- Clamps the fixed axle of a robot wheel into its seat.
- Seat: an aluminium block, 55 mm across the axle and 36 mm along it, with a 17 mm slot down the middle. It has four M8 threads, at 20 mm to each side of the axle and 8 mm to each side of the block's middle along it.
- Axle: its top is a flat 9.6 mm wide, standing 1.5 mm above the block. The piece must press on this flat and touch nothing else.
- The motor twists the axle with 18 N m. A jolt of 1 kN at the tyre pries it up with about 3.1 kN.
- The wheel comes off for service, so the clamp is opened now and then.
- Inside the tub, damp air. 240 a year.

The cap is a short beam, pressed in the middle by the axle and pulled down at both sides by the screws. The twist asks at least 18 N m / 9.6 mm = 1.9 kN of clamping, and the jolt 3.1 kN. Four screws at 4 kN each give 16 kN, ample for both together.

That preload sets the thickness. Half of it, 8 kN, acts 15 mm from the flat's edge; on a section 32 x 12 mm this gives about 160 MPa, and S235 yields at 235. The screws must therefore be tightened by torque, to about 6.5 N m, not to what an M8 could bear.

The outline is 55 x 32 mm with 3 mm corners, inside the block's face. It is laser cut from plate, its four 9 mm holes are drilled, and zinc plating keeps off rust. Both faces are flat, so it can't be fitted wrongly.

The model, in FreeCAD:

```python
"""Axle cap. The axle's flat stands proud of the pad, so the screws squeeze it onto the slot's floor."""

import FreeCAD as App
import Part
from FreeCAD import Vector

CAP = (55, 32, 12)
CAP_SCREWS = [(x, y) for x in (-20, 20) for y in (-8, 8)]
CLEAR = {3: 3.4, 4: 4.5, 5: 5.5, 6: 6.6, 8: 9}


def slab(w, h, height, r):
    box = Part.makeBox(w, h, height, Vector(-w / 2, -h / 2, 0))
    corners = [
        e for e in box.Edges
        if abs(e.Vertexes[0].Z - e.Vertexes[-1].Z) > height / 2
    ]
    return box.makeFillet(r, corners)


def posts(z, spots, d, height):
    return [Part.makeCylinder(d / 2, height, Vector(x, y, z)) for x, y in spots]


cap = slab(*CAP, 3)
cap = cap.cut(posts(0, CAP_SCREWS, CLEAR[8], CAP[2]))

result = cap
Part.show(result)
```
